This is the left half of a ball launcher's chassis; it meets the right half at x = 0. Coordinates are x right, y rear, z up, from the pivot at the base plate's underside.

A 40 mm ball (40.6 at most) drops through the deck, top at z = 148, at y = 49, and must leave forwards through the middle of the exit at y = -76.5, z = 82.5, rising 8°. Two wheel motors lie along x with their front faces at x = -11 and axes at y/z -42/40.8 and -31.8/113.1. Their cans are 24.2 mm wide, 18.3 across flats and 30.8 long, with an 8 mm front boss; they give up to 8 mN·m and run warm. A gear motor 22.5 mm wide and 18.8 high lies on the deck, its shaft upright on the pivot axis and its can to the rear left. No second ball may wedge between it and the ball's opening. Four 2.9 mm screws come from the right half. The floor's top is at z = 16, and its two 2.9 mm screws enter from below at x = -25.5, y = -4 and 44. The rear shell's two enter from behind at x = -25.5, z = 30 and 97. The front shell's 20 mm tab snaps in at the middle of the deck's front edge. Two of the hopper's four hooks enter this half of the deck, at a radius of 70.5 mm, and turn 10° clockwise to lock. We need 30,000 a year.

Splitting the chassis on the ball's centre plane leaves the curved chute open to the mould's draw; a closed 90° bend would trap its core. The part is ABS, injection moulded, with slides for the deck's bosses, the motor pockets' vents, the floor's screw holes below and the rear shell's screw holes behind.

The web's inner face stands 22 mm from the split, half of a 44 mm channel, and a 1 mm ridge guides the ball more closely before the wheels. The ball rolls on a wall of 92 mm radius.

Each wheel motor pushes into a pocket 21 mm deep. Flats stop it turning, and six crush ribs biting 0.1 mm take up moulding tolerance. An 8.2 mm hole takes the front boss. The pockets are open to the front and towards the ball, so the cans can cool. Two posts, above and below each can, take a clamp.

On the deck a low cradle locates the gear motor. An 18 mm fence and a rail, nearly half a ball high, close the wedge between motor and opening. The tie bosses reach 1.5 mm past the split to line up the other half.

CAD program (CadQuery, mm):

```python
"""Left frame. Carries both wheel motors in pockets, and on its deck the feed motor and the fence and rail beside the entry hole."""

import math
import cadquery as cq

WALL = 2
DRAFT = 0.7
PLAY = 0.3
BOSS_D = 6.5
CASE_SCREW = (2.9, 9.5)
GEARBOX_SCREW = (2.9, 25)
PILOT_D = {2.2: 1.7, 2.9: 2.3, 3.5: 2.8}
WELL_D, WELL_BOSS_D = 6.2, 9.6  # the hollow behind a tie screw's thread, and the tube round it
NECK_R = 79
HOOK_R = 70.5
HOOK_T = 2
BARB = 2
SLOT_HALF = 5  # half the angle of a slot's wide part
TWIST = 10
DECK_ENTRY = 49  # where the hooks go in
DETENT, DETENT_ROOM = 0.6, 0.8  # the pip's height, and the room that a hook has to spring past it
WAIST_R = 76.5
DECK_Z = 148
EXIT_Z = 82.5
TAB_W = 20
CATCH = 0.9
TOP_TAB_END, TOP_CATCH_Y = -59.5, -63.5
BRIDGE_W, BRIDGE_Y = 28, (-71, -57)
LEDGE = (8, 1.8)
TOP_LEDGE_Y, TOP_LEDGE_Z = -57.5, 143
DECK_T = 2.3  # at the webs; the underside rises from there by the draft
RING_R, RING_H = 59, 2.5
ENTRY_Y, ENTRY_CORNER, ENTRY_LEAD = 49, 8, 1.5  # the entry hole is as wide as the chute
FENCE_Y, FENCE_H = (33, 66), 18  # with the rail, it keeps a second ball from wedging against the feed motor
RAIL_Y, RAIL_L, RAIL_ANGLE = 50, 17, 214  # from the fence to the motor's can
LEAD_SLOT = (9, 5.5)  # passes the feed motor's plug
WEB_X = 22
WEB_OUT = WEB_X + WALL
WEB_FRONT_Y = -61
WEB_REAR_Y = 64
CHUTE_R, CHUTE_W, CHUTE_T = 70, 44, 1.6
CHUTE_AT = (ENTRY_Y - CHUTE_R, DECK_Z)  # centre of the chute's quarter circle
GUIDE_H = 1  # narrows the chute to 42 before the wheels
TIES = [(-55, 136), (10, 133), (52, 70), (-20, 26)]
TIE_SPIGOT, TIE_STEP = 1.5, 8  # the left boss reaches past the seam, and widens to a tube behind its thread
FOOT_X, FOOT_Y, FOOT_H = 25.5, (-4, 44), 10
REAR_SCREW_Z = (30, 97)
KEY_Y, KEY_H = 12, 3
WIRE_D, WIRE_GRIP = 1.2, 1  # the insulation, and the slits that hold it
WIRE_NOTCH_AT, WIRE_NOTCH = (58.5, 46), (8, 3)  # the leads cross the webs in notches that open to the rear
WEB_FORKS = {"upper": ((5, 108), (0, 1, 0)), "lower": ((5, 44), (0, 1, 0)), "feed": ((38, 100), (0, 0, -1))}  # on the left web, and the way that each pair runs
FORK_H = 5
WHEEL_D = 35
WHEEL_GAP = 38
SHOT_ANGLE, NIP_BACK = 8, 40  # the shot rises through the middle of the exit
MOTOR_X = -11  # front face of both wheel motors
VENT_BACK, VENT_R = 7, 3  # the pockets are open from this far behind the shafts
COLLAR_H = 8
CLAMP_PITCH = 32
CRUSH_R, CRUSH_BITE, CRUSH_PITCH = 0.7, 0.1, 8  # ribs that grip the can in its pocket
MOTOR_PAD = (14, 17, 3)
MOTOR_PAD_NIP = 1
CAN_D = 24.2
CAN_FLATS = 18.3
CAN_L = 30.8
CAN_BOSS_D = 8
CLAMP_X = MOTOR_X - CAN_L - MOTOR_PAD[2] + MOTOR_PAD_NIP
TT_W = 22.5
TT_TAIL = -56
TT_HOLES = [(-20.5, 8.75), (-20.5, -8.75)]
TT_PEG_X = -11
FEED_ANGLE, FEED_PAD = -34, 1  # the gear motor's can points to the rear left
FLOOR_Z = 14
FLOOR_TOP = FLOOR_Z + WALL


def polar(r, angle):
    return r * math.cos(math.radians(angle)), r * math.sin(math.radians(angle))


def lean(length, taper=DRAFT):
    """How far a drafted face leans in over this length."""
    return length * math.tan(math.radians(taper))


def wheel_centre(side):
    """y and z of the lower (-1) or the upper (1) wheel."""
    back, drop = polar(NIP_BACK, SHOT_ANGLE)
    rise, aft = polar(side * (WHEEL_D + WHEEL_GAP) / 2, SHOT_ANGLE)
    return -WAIST_R + back + aft, EXIT_Z - drop + rise


WHEELS = [wheel_centre(-1), wheel_centre(1)]
FEED_MOTOR = cq.Location(cq.Vector(0, 0, DECK_Z + FEED_PAD), cq.Vector(0, 0, 1), FEED_ANGLE)


def spot(place, *point):
    """A point of a placed piece, in the chassis's coordinates."""
    return (place * cq.Location(cq.Vector(*point))).toTuple()[0]


FEED_SCREWS = [spot(FEED_MOTOR, x, y, 0)[:2] for x, y in TT_HOLES]
LEAD_HOLE = spot(FEED_MOTOR, TT_TAIL - 7, 0, 0)[:2]
CLAMP_SCREWS = [(y, z + side * CLAMP_PITCH / 2) for y, z in WHEELS for side in (-1, 1)]


def level(z):
    """A workplane at this height."""
    return cq.Workplane("XY", origin=(0, 0, z))


def upright(x, centre=(0, 0)):
    """A workplane parallel to the webs, with its axes along y and z."""
    return cq.Workplane("YZ", origin=(x, *centre))


def post(at, way, d, length):
    """A drafted boss, or the tool for a drafted pocket."""
    return cq.Solid.makeCone(d / 2, d / 2 - lean(length), length, cq.Vector(*at), cq.Vector(*way))


def bore(at, way, d, depth):
    return cq.Solid.makeCylinder(d / 2, depth, cq.Vector(*at), cq.Vector(*way))


def pilot(at, way, screw, depth):
    """The hole that a tapping screw forms its thread in, with a lead-in."""
    r = PILOT_D[screw[0]] / 2
    hole = (
        cq.Workplane("XZ")
        .polyline([(0, 0), (r + 0.3, 0), (r, 0.4), (r, depth), (0, depth)])
        .close()
        .revolve(360, (0, 0, 0), (0, 1, 0))
    )
    return hole.val().moved(cq.Location(cq.Plane(at, normal=way)))


def rib(base, at, size, height):
    """A drafted block that stands on a workplane; a negative height stands it on the plane's back."""
    return base.moveTo(*at).rect(*size).extrude(height, taper=DRAFT)


def wire_fork(at, way, along):
    """Two prongs that grip a pair of leads by its insulation, so that no pull reaches the solder tags."""
    base = cq.Workplane(cq.Plane(at, along, way))
    return [rib(base, (0, side * (WIRE_GRIP + WALL) / 2), (3, WALL), FORK_H) for side in (-1, 1)]


def sector(base, inner, outer, start, end, inset=0):
    """Part of a ring, between two angles, with all its sides moved in by the inset."""
    inner, outer = inner + inset, outer - inset
    turn_in, turn_out = [math.degrees(math.asin(inset / r)) for r in (inner, outer)]
    middle = (start + end) / 2
    return (
        base.moveTo(*polar(inner, start + turn_in))
        .lineTo(*polar(outer, start + turn_out))
        .threePointArc(polar(outer, middle), polar(outer, end - turn_out))
        .lineTo(*polar(inner, end - turn_in))
        .threePointArc(polar(inner, middle), polar(inner, start + turn_in))
        .close()
    )


def lock_slots(entry, way, depth):
    """Four slots for the hopper's hooks: wide where they enter, then narrow, with a pip that the hook clicks past."""
    inner, narrow, wide = HOOK_R - PLAY, HOOK_R + HOOK_T + DETENT_ROOM, HOOK_R + HOOK_T + BARB + 2 * PLAY
    locked = entry + way * TWIST
    slot = (
        sector(level(DECK_Z), inner, wide, entry - SLOT_HALF, entry + SLOT_HALF).extrude(-depth)
        .union(sector(level(DECK_Z), inner, narrow, *sorted((entry, locked + way * (SLOT_HALF - 0.5)))).extrude(-depth))
        .cut(level(DECK_Z).moveTo(*polar(inner + DETENT - 1, locked - way * SLOT_HALF)).circle(1).extrude(-depth))
    )
    return [slot.rotate((0, 0, 0), (0, 0, 1), turn) for turn in range(0, 360, 90)]


def under_deck():
    """The room below the deck, whose underside rises from each web by the draft."""
    root, far = DECK_Z - DECK_T, 2 * NECK_R
    roof = [(WEB_X, root), (WEB_OUT, root), (far, root + lean(far - WEB_OUT))]
    outline = [(-far, -far), (far, -far), *roof[::-1], (0, root + lean(WEB_X)), *[(-x, z) for x, z in roof]]
    return cq.Workplane("XZ").polyline(outline).close().extrude(far, both=True)


def latch_tunnel():
    """The right half of the notch and tunnel in which the front shell's top tab catches."""
    lip, groove, floor, end = DECK_Z + 0.1, DECK_Z + CATCH + 0.35, DECK_Z - 2 * DECK_T, TOP_TAB_END + 0.7
    tunnel = cq.Workplane()
    for front, roof in ((-NECK_R - 2, lip + 0.1), (TOP_CATCH_Y - 0.15, groove + 0.1)):
        middle, size = ((front + end) / 2, (floor + roof) / 2), (end - front, roof - floor)
        tunnel = tunnel.add(rib(upright(0), middle, size, BRIDGE_W / 2 - 1.6))
    cheek = (  # cheek that guides the tab
        cq.Workplane()
        .box(BRIDGE_W, BRIDGE_W, BRIDGE_W, centered=(False, False, True))
        .translate((TAB_W / 2 + PLAY, BRIDGE_Y[0] + 1.6 - BRIDGE_W, DECK_Z))
    )
    return tunnel.combine().cut(cheek)


def entry_hole():
    """The chute's mouth in the deck, with a lead-in all round."""
    rows = [(DECK_Z - DECK_T, 0), (DECK_Z - ENTRY_LEAD, 0), (DECK_Z, ENTRY_LEAD), (DECK_Z + 2 * RING_H, ENTRY_LEAD + PLAY)]
    outlines = [
        cq.Sketch()
        .rect(2 * (WEB_X + grow), CHUTE_W + 2 * grow)
        .vertices()
        .fillet(ENTRY_CORNER + grow)
        .reset()
        .moved(cq.Location(cq.Vector(0, ENTRY_Y, z)))
        for z, grow in rows
    ]
    return cq.Workplane().placeSketch(*outlines).loft(ruled=True)


def chute_wall(inner, outer, start, end):
    """A curved wall of the chute, drafted from the web to the seam."""
    root = sector(upright(WEB_X, CHUTE_AT), inner, outer, start, end)
    tip = sector(upright(0, CHUTE_AT), inner, outer, start, end, lean(WEB_X))
    return cq.Solid.makeLoft([root.val(), tip.val()], True)


def frame_half(front_edge):
    """What both frames share, on the right of the seam: half the deck, a web, half the chute, and the feet."""
    ring = (  # raised ring
        cq.Workplane("XZ")
        .polyline([(RING_R - WALL, DECK_Z), (RING_R, DECK_Z), (RING_R - 0.2, DECK_Z + RING_H), (RING_R - WALL + 0.2, DECK_Z + RING_H)])
        .close()
        .revolve(360, (0, 0, 0), (0, 1, 0))
    )
    deck = (
        level(DECK_Z)
        .moveTo(-NECK_R, 0)
        .threePointArc((0, NECK_R), (NECK_R, 0))
        .close()
        .extrude(-2 * DECK_T)
        .union(level(DECK_Z).circle(NECK_R - WALL - PLAY).extrude(-2 * DECK_T))  # the front shell's rim stands round the front half
        .cut(under_deck())
        .union(ring)
        .union(rib(level(DECK_Z), (0, sum(BRIDGE_Y) / 2), (BRIDGE_W, BRIDGE_Y[1] - BRIDGE_Y[0]), RING_H))
        .intersect(cq.Workplane().box(4 * NECK_R, 4 * NECK_R, 4 * NECK_R, centered=(False, True, True)))
        .cut(latch_tunnel())
    )

    inner, outer = CHUTE_R - CHUTE_W / 2, CHUTE_R + CHUTE_W / 2
    rear = CHUTE_AT[0] + outer + CHUTE_T
    seat, end = TOP_LEDGE_Z - LEDGE[1] / 2 + 0.1, TOP_LEDGE_Y + 0.5
    web = (  # the web and all below the deck
        upright(WEB_X)
        .polyline([
            *front_edge,
            (front_edge[-1][0], FLOOR_TOP),
            (WEB_REAR_Y, FLOOR_TOP),
            (WEB_REAR_Y, 104),
            (rear - 1.7, 126),
            (rear - 0.25, 139),
            (rear + 0.1, DECK_Z - 1),
        ])
        .close()
        .extrude(WALL)
        # the leads click in through a slit with a flared mouth
        .moveTo(*WIRE_NOTCH_AT).slot2D(*WIRE_NOTCH).cutBlind(WALL)
        .moveTo(WIRE_NOTCH_AT[0] + WIRE_NOTCH[0] / 2, WIRE_NOTCH_AT[1]).rect(WIRE_NOTCH[0], WIRE_GRIP).cutBlind(WALL)
        .moveTo(WEB_REAR_Y, WIRE_NOTCH_AT[1]).polygon(4, 2 * WIRE_D).cutBlind(WALL)
        .moveTo(KEY_Y, FLOOR_TOP).rect(WALL + PLAY, 2 * (KEY_H + PLAY)).cutBlind(WALL)
        # notch for the front shell's upper ledge, with a lead-in
        .polyline([(WEB_FRONT_Y, seat - 0.8), (WEB_FRONT_Y + 1.2, seat), (end, seat), (end, seat + WALL), (WEB_FRONT_Y, seat + WALL + 0.3)])
        .close()
        .cutBlind(WALL)
    )

    low, high = TIES[-1][1] + 4, CHUTE_AT[1] - outer - 0.5
    half = (
        deck.union(web)
        .union(chute_wall(outer, outer + CHUTE_T, 270, 359.3))  # the wall that the ball rolls on
        .union(chute_wall(inner - WALL, inner, 295, 358.7))
        .union(sector(upright(WEB_X, CHUTE_AT), CHUTE_R - 0.7, CHUTE_R + 0.7, 270, 320).extrude(-GUIDE_H))
        .cut(entry_hole())
        # a baffle keeps dust from the wheels off a motor that stands on the floor behind it
        .union(rib(upright(WEB_X), (CHUTE_AT[0] + 1.2, (low + high) / 2), (1.8, high - low), -WEB_X))
    )

    reach = FOOT_X + BOSS_D / 2 - WEB_OUT
    for y in FOOT_Y:
        half = half.union(rib(upright(WEB_OUT), (y, FLOOR_TOP), (BOSS_D, 2 * FOOT_H), reach))
        half = half.cut(pilot((FOOT_X, y, FLOOR_TOP), (0, 0, 1), CASE_SCREW, FOOT_H - 1.7))
    for z in REAR_SCREW_Z:
        behind = cq.Workplane().box(reach, FOOT_H, BOSS_D, centered=(False, False, True)).translate((WEB_OUT, WEB_REAR_Y, z))
        half = half.union(rib(upright(WEB_OUT), (WEB_REAR_Y, z), (2 * FOOT_H, BOSS_D), reach)).cut(behind)
        half = half.cut(pilot((FOOT_X, WEB_REAR_Y, z), (0, -1, 0), CASE_SCREW, FOOT_H - 1.7))
    return half.cut(level(FLOOR_TOP).rect(4 * NECK_R, 4 * NECK_R).extrude(-2 * FOOT_H))


def can_outline(x, centre, grow):
    """A circle with two flats, above and below: a wheel motor's can."""
    r, flat = CAN_D / 2 + grow, CAN_FLATS / 2 + grow
    side = math.sqrt(r**2 - flat**2)
    return (
        upright(x, centre)
        .moveTo(-side, -flat)
        .lineTo(side, -flat)
        .threePointArc((r, 0), (side, flat))
        .lineTo(-side, flat)
        .threePointArc((-r, 0), (-side, -flat))
        .close()
    )


def can_block(x, centre, grow, length, taper=DRAFT):
    """A drafted block with the can's outline; a negative length runs to the left."""
    root = can_outline(x, centre, grow)
    tip = can_outline(x + length, centre, grow - lean(abs(length), taper))
    return cq.Solid.makeLoft([root.val(), tip.val()], True)


def pocket_vent(y, z, reach=WAIST_R / 2):
    """A motor's pocket is open to the front and toward the ball, and the can cools there."""
    way, back, end = math.copysign(1, EXIT_Z - z), y + VENT_BACK, MOTOR_X - 0.6
    return (
        level(z + way * WALL)
        .polyline([(-WEB_X, back), (-WEB_X - lean(reach), back - reach), (end + lean(reach), back - reach), (end, back)])
        .close()
        .extrude(way * (CAN_FLATS / 2 + 1.5))
        .edges("|Z").edges(">Y").edges(">X")
        .fillet(VENT_R)
    )


def crush_ribs(y, z, length):
    """Along a pocket: two on each flat and one on each arc, pointed toward its mouth."""
    stand = CRUSH_R - CRUSH_BITE
    flat, arc = CAN_FLATS / 2 + stand, CAN_D / 2 + stand
    places = [(i * CRUSH_PITCH / 2, j * flat) for i in (-1, 1) for j in (-1, 1)] + [(-arc, 0), (arc, 0)]
    pointed = (
        cq.Workplane("XY")
        .polyline([(0, 0), (0, CRUSH_R), (-length, CRUSH_R), (-length - 1.5, CRUSH_R / 5), (-length - 1.5, 0)])
        .close()
        .revolve(360, (0, 0, 0), (1, 0, 0))
    )
    return [pointed.translate((MOTOR_X, y + across, z + up)) for across, up in places]


collar_x = -WEB_OUT - COLLAR_H
pocket = MOTOR_X - collar_x
frame = frame_half([(WEB_FRONT_Y, DECK_Z - 1)]).mirror("YZ")
for slot in lock_slots(DECK_ENTRY, -1, DECK_T + 0.1):
    frame = frame.cut(slot)

for y, z in TIES:
    frame = (
        frame.union(post((-WEB_X, y, z), (1, 0, 0), WELL_BOSS_D + 0.5, WEB_X - TIE_STEP))
        .union(post((-TIE_STEP, y, z), (1, 0, 0), BOSS_D, TIE_STEP + TIE_SPIGOT))
        .cut(post((-WEB_OUT, y, z), (1, 0, 0), WELL_D + 0.5, WEB_OUT - TIE_STEP - WALL))
        .cut(pilot((TIE_SPIGOT, y, z), (-1, 0, 0), CASE_SCREW, 8.5))
    )

for y, z in WHEELS:
    frame = (
        frame.union(can_block(-WEB_X, (y, z), WALL + 0.3, WEB_X + MOTOR_X + WALL))
        .union(can_block(-WEB_OUT, (y, z), WALL + 0.3, -COLLAR_H))
        .cut(can_block(collar_x, (y, z), 0.1 + lean(pocket), pocket))
        .cut(can_block(collar_x, (y, z), 0.9, 0.8, taper=45))  # lead-in
        .cut(bore((MOTOR_X, y, z), (1, 0, 0), CAN_BOSS_D + 0.2, WALL))
    )
    for crush_rib in crush_ribs(y, z, pocket - 2.5):
        frame = frame.union(crush_rib)
    frame = frame.cut(pocket_vent(y, z))

for (y, z), along in WEB_FORKS.values():
    for prong in wire_fork((-WEB_OUT, y, z), (-1, 0, 0), along):
        frame = frame.union(prong)

for y, z in CLAMP_SCREWS:
    frame = (
        frame.union(post((-WEB_OUT, y, z), (-1, 0, 0), BOSS_D, -CLAMP_X - WEB_OUT))
        .cut(post((-WEB_X, y, z), (-1, 0, 0), 3, -CLAMP_X - WEB_X - 10))
        .cut(pilot((CLAMP_X, y, z), (1, 0, 0), CASE_SCREW, 8.3))
    )

seat = cq.Workplane(cq.Plane((0, 0, DECK_Z), (*polar(1, FEED_ANGLE), 0), (0, 0, 1)))
for side in (-1, 1):  # cradle of the feed motor
    frame = frame.union(rib(seat, (-16, side * (TT_W / 2 + 1.1)), (12, 1.6), 3))
frame = frame.union(rib(seat, (-3.5, 0), (1.6, 5), FEED_PAD))
frame = frame.cut(bore(spot(FEED_MOTOR, TT_PEG_X, 0, 0), (0, 0, -1), 4.5, FEED_PAD + DECK_T))
for x, y in FEED_SCREWS:
    frame = frame.union(post((x, y, DECK_Z), (0, 0, 1), BOSS_D - 1, FEED_PAD))
    for end in (x - 3, x + 3):  # the boss under the deck grows out of the web
        frame = frame.union(rib(upright(-WEB_X - WALL / 2), (y, DECK_Z - 4), (6, 6), end + WEB_X + WALL / 2))
    if (span := x - 3 + WEB_X) > 3:  # and is cored out from above where it is long
        frame = frame.cut(rib(level(DECK_Z), (span / 2 - WEB_X, y), (span, 2.8), -5))
    frame = frame.cut(pilot((x, y, DECK_Z + FEED_PAD), (0, 0, -1), GEARBOX_SCREW, 6.7))

lead_slot = (
    cq.Workplane(cq.Plane((*LEAD_HOLE, DECK_Z), (*polar(1, FEED_ANGLE + 90), 0), (0, 0, 1)))
    .rect(*LEAD_SLOT)
    .extrude(-DECK_T)
    .edges("|Z")
    .fillet(1.2)
)
frame = frame.cut(lead_slot)

fence_x, foot = -WEB_X - WALL / 2, DECK_Z - ENTRY_LEAD
rail = cq.Workplane(cq.Plane((fence_x - 0.3, RAIL_Y, DECK_Z), (*polar(1, RAIL_ANGLE), 0), (0, 0, 1)))
frame = (
    frame.union(rib(level(foot), (fence_x, sum(FENCE_Y) / 2), (WALL, FENCE_Y[1] - FENCE_Y[0]), FENCE_H + ENTRY_LEAD))
    .union(rib(rail, (RAIL_L / 2, 0), (RAIL_L, 1.8), FENCE_H))
)

result = frame
```
